This part closes the upper end of a vacuum valve's body and carries a removable cover. Heights are from the face on which the cover's sealing plate rests.

- Body tube: 304L, 76.2 x 1.6 mm, ending at -3.5 mm. The joint is permanent and leak-tight.
- Sealing plate: 81.4 mm across and 5.5 mm thick. It rests on its inner 74 mm; outside that, a 2.3 mm high rebate holds a 73 x 3 mm O-ring against our part.
- Cover: 99.5 mm across, underside at +7.5 mm, with an 81.4 mm spigot down to +5.5 mm. It must bear only on the plate.
- Six equally spaced M5 cover screws on an 89 mm circle reach down to -2 mm, each tightened to 3 kN.
- A 70 mm valve disc must pass through for service.
- A port ring slides underneath; stay above -12 mm.
- An overtightened valve pulls the cover up with 5 kN.
- Inside: 1e-9 mbar, baked at 150 °C. We need 400 a year.

The ring is turned from 304L, which welds to the tube without filler and suits baked vacuum. The tube sits in a 76.5 mm socket, 4 mm deep, and is welded from inside, so the socket's gap opens to air and traps no gas.

The throat is 72 mm. It passes the 70 mm disc with 1 mm a side and leaves a 0.7 mm wide land under the plate, inside the seal. The screws' 18 kN on its 161 mm² gives 112 MPa. A 73 mm throat, level with the tube's bore, would leave 0.2 mm and about 390 MPa, which annealed 304L can't bear.

The 81.5 mm recess centres plate and cover, and closes the O-ring's groove on the outside. It is 7 mm deep, which keeps the rim 0.5 mm below the cover, so the screws load only the plate. Its floor is skimmed after welding to remove distortion.

The six M5 threads go right through, outside the seal, and hold 9 mm of screw. Electropolishing finishes the welded body.

The model, in build123d:

```python
"""Top flange. z = 0 is its underside; the face under the sealing plate, from which the brief gives heights, is at z = 7.5."""

from build123d import *

EDGE, BREAK = 0.5, 0.3  # chamfer or round on turned edges, and on those that stay crisp
TUBE_PLAY = 0.3  # play of drawn tube in its weld seat
BARREL_D = 76.2
BONNET_D, TOP_FLANGE_T, TOP_FLANGE_R = 99.5, 14.5, 0.8
THROAT_D, BARREL_SOCKET = 72, 4
GLAND_D, GLAND_DEPTH = 81.5, 7
SCREWS = 6
SCREW_CIRCLE = 89
SCREW_D = 5


def section(*corners):
    """Half section in the XZ plane through (r, z), or (r, z, fillet or chamfer, size) where the corner is broken."""
    with BuildSketch(Plane.XZ) as half:
        Polygon(*[corner[:2] for corner in corners], align=None)
        for r, z, finish, size in (corner for corner in corners if len(corner) == 4):
            finish(half.vertices().sort_by_distance((r, z))[0], size)
    return half.sketch


socket, floor = (BARREL_D + TUBE_PLAY) / 2, TOP_FLANGE_T - GLAND_DEPTH
with BuildPart() as flange:
    revolve(section((socket, 0), (BONNET_D / 2, 0, fillet, EDGE), (BONNET_D / 2, TOP_FLANGE_T, fillet, TOP_FLANGE_R), (GLAND_D / 2, TOP_FLANGE_T, chamfer, EDGE),
                    (GLAND_D / 2, floor), (THROAT_D / 2, floor, chamfer, BREAK), (THROAT_D / 2, BARREL_SOCKET), (socket, BARREL_SOCKET)))
    with PolarLocations(SCREW_CIRCLE / 2, SCREWS):
        Hole(SCREW_D / 2)

result = flange.part
```
